The sprung plate over a steered drive wheel. The datum is the steering axis; angles run anticlockwise from the vehicle's cross axis.

- Below: slewing ring, 270 mm outside, eight M8 on a 246 mm circle; ring gear round it, eight M8 on 294 mm. Both need one flat seat, 340 mm across.
- A 166 mm cable drum turns through the middle.
- Two 45 mm posts, 360 mm out at 45° and 225°, each flanged on top with six M10 on 74 mm.
- At radius 253 mm: M10 stop screws at ±51°, M12 × 1 switches at ±55.5°.
- An energy chain slides on top. M5 fixings: radius 299.5 mm at 180°, 217° and 254°; 239 and 299 mm at 262.5°.
- Each post pulls down with up to 6.8 kN and adds 970 Nm.
- Room: ±428 mm across, ±348 mm along.
- 12 a year.

Everything here bolts on at one level, so the part is a single 20 mm S355 plate, laser-cut and then machined. The underside is faced 1 mm deep over 340 mm, because a slewing ring on a rough plate would bind. The post holes are bored with a lead-in.

The outline is widest round the ring and narrows to 124 mm at the post tips. The critical section is 136 mm from the axis, through two counterbores, where about 310 mm of width and 19 mm of thickness are left. There 6.8 kN × 224 mm plus 970 Nm makes 2.5 kNm, which over 310 × 19²/6 mm³ is about 135 MPa.

The middle hole is 170 mm, 2 mm clear of the drum all round, with its top edge chamfered. All sixteen ring screws sit in counterbores 9 mm deep, so the chain slides over a flat face. The plate's thickness takes every other thread directly.

The part in build123d (millimetres):

```python
"""Carrier."""

import math
from collections import namedtuple
from functools import cache
from build123d import *

FACING = 1
CARRIER_SEAT_D = 340
RING_BORE = 170
RING_PCD = (194, 246, 294)
CARRIER_T = 20
CARRIER_SINK = 9
CARRIER_CHAMFER = 1
LEAD_DRUM_D = 166
CHAIN_W = 44
CHAIN_R = 82
CHAIN_INNER = (LEAD_DRUM_D + CHAIN_W) / 2
CHAIN_OUTER = CHAIN_INNER + 2 * CHAIN_R
CHAIN_END = 260
CHAIN_GUIDE_W = 16
CHAIN_GUIDE_ARC = (176, 258)
LUG_R = 253
STEER_STOP_ANGLE = 51
STEER_SWITCH_ANGLE = 55.5
POST_R, POST_ANGLE = 360, 45  # the posts stand on a diagonal, clear of the vehicle's casters, which swing on either side of the wheel
POST_D = 45
POST_PCD = 74
CLEAR = {3: 3.4, 4: 4.5, 5: 5.5, 6: 6.6, 8: 9, 10: 11, 12: 13.5, 16: 17.5}  # ISO 273
PITCH = {3: 0.5, 4: 0.7, 5: 0.8, 6: 1, 8: 1.25, 10: 1.5, 12: 1.75, 16: 2, 20: 2.5, 24: 3}
DOWN = (0, 0, -1)
CUT = Mode.SUBTRACT
Bore = namedtuple("Bore", "at along d depth tap blind pitch ream", defaults=(False, False, None, False))


def both(values):
    """The values and their negatives."""
    return sorted(s * v for v in values for s in (-1, 1))


def polar(r, angle, x=0, y=0):
    return x + r * math.cos(math.radians(angle)), y + r * math.sin(math.radians(angle))


def circle(pcd, count, start=None, x=0, y=0):
    """Points on a pitch circle; the first lies half a pitch from the x axis."""
    start = 180 / count if start is None else start
    return [polar(pcd / 2, start + 360 * k / count, x, y) for k in range(count)]


def level(points, z):
    return [(x, y, z) for x, y in points]


def outline(points, r=0, mode=Mode.ADD):
    """Sketch: a polygon, its corners rounded."""
    face = Face(Wire.make_polygon([(x, y, 0) for x, y in points]))
    face = face if face.normal_at().Z > 0 else Face(Wire.make_polygon([(x, y, 0) for x, y in points[::-1]]))
    add(face.fillet_2d(r, face.vertices()) if r else face, mode=mode)


def rod(d, a, b, at=(0, 0), axis="Z", mode=Mode.ADD):
    """A cylinder from a to b along an axis; at: the other two coordinates."""
    mid = (a + b) / 2
    place, turn = {"Z": ((*at, mid), (0, 0, 0)), "Y": ((at[0], mid, at[1]), (90, 0, 0)), "X": ((mid, *at), (0, 90, 0))}[axis]
    with Locations(place):
        Cylinder(d / 2, abs(b - a), rotation=turn, mode=mode)


def lead_in(part, size, *rims):
    """Chamfers the round edges about z that are given as (diameter, z)."""
    round_edges = part.edges().filter_by(GeomType.CIRCLE)
    chamfer([e for e in round_edges for d, z in rims if abs(2 * e.radius - d) < 0.01 and abs(e.arc_center.Z - z) < 0.01], size)


def seat(at, d, t):
    """A bored seat through a plate, with a lead-in on top."""
    rod(d, 0, t, at, mode=CUT)
    with Locations((*at, t - 0.5)):
        Cone(d / 2, d / 2 + 1, 1, mode=CUT)


def tapped(points, size, t, pitch=None):
    """Tapped holes through a plate of thickness t that lies on z = 0."""
    return [Bore((x, y, t), DOWN, size, t, tap=True, pitch=pitch) for x, y in points]


def drill(bores):
    """Drills and taps. A blind thread is drilled three pitches deeper and ends in the drill's point."""
    tools = []
    for b in bores:
        plane = Plane(b.at, z_dir=b.along)
        tools.append(Solid.make_cylinder(b.d / 2, b.depth, plane))
        if b.blind:
            core, deep = (round(b.d - PITCH[b.d], 1) / 2, b.depth + 3 * PITCH[b.d]) if b.tap else (b.d / 2, b.depth)
            tools += [Solid.make_cylinder(core, deep, plane), Solid.make_cone(core, 0, 0.6 * core, plane.offset(deep))]
    add(tools, mode=CUT)


POSTS = dict(zip((1, -1), circle(2 * POST_R, 2, POST_ANGLE)))
POST_SCREWS = circle(POST_PCD, 6)
STEER_STOPS = [polar(LUG_R, a) for a in both([STEER_STOP_ANGLE])]
STEER_SWITCHES = [polar(LUG_R, a) for a in both([STEER_SWITCH_ANGLE])]
RING_SCREWS = [circle(pcd, 8) for pcd in RING_PCD]  # inner ring, outer ring, ring gear
CARRIER_SCREWS = RING_SCREWS[1] + RING_SCREWS[2]
POST_TAPS = [(at[0] + x, at[1] + y) for at in POSTS.values() for x, y in POST_SCREWS]
CHAIN_GUIDE_R = CHAIN_OUTER + (CHAIN_W + CHAIN_GUIDE_W) / 2 + 0.5
CHAIN_GUIDE_SCREWS = [polar(CHAIN_GUIDE_R, a) for a in (CHAIN_GUIDE_ARC[0] + 4, sum(CHAIN_GUIDE_ARC) / 2, CHAIN_GUIDE_ARC[1] - 4)]
CHAIN_SCREWS = [polar(CHAIN_OUTER + s * (CHAIN_W / 2 + 8), CHAIN_END + 2.5) for s in (-1, 1)]
CARRIER_BORES = [
    *tapped(STEER_STOPS + POST_TAPS, 10, CARRIER_T), *tapped(STEER_SWITCHES, 12, CARRIER_T, pitch=1), *tapped(CHAIN_GUIDE_SCREWS + CHAIN_SCREWS, 5, CARRIER_T),
]


@cache
def make_carrier():
    """The ring's seat is faced. The energy chain slides on top, so the ring's screws are sunk."""
    tip = POST_R + 52
    edge = [(tip, -62), (tip, 62), (70, 195), (-130, 270), (-215, 245), (-tip, 62), (-tip, -62), (-235, -235), (-60, -290), (10, -280), (140, -170)]  # along and across the posts' line
    with BuildPart() as p:
        with BuildSketch():
            with Locations(Rot(0, 0, POST_ANGLE)):
                outline(edge, 25)
            Circle(RING_BORE / 2, mode=CUT)
        extrude(amount=CARRIER_T)
        rod(CARRIER_SEAT_D, 0, FACING, mode=CUT)
        lead_in(p, CARRIER_CHAMFER, (RING_BORE, CARRIER_T))
        for at in POSTS.values():
            seat(at, POST_D, CARRIER_T)
        with Locations(*level(CARRIER_SCREWS, CARRIER_T)):
            CounterBoreHole(CLEAR[8] / 2, 7.5, CARRIER_SINK)
        drill(CARRIER_BORES)
    return p.part


result = make_carrier()
```
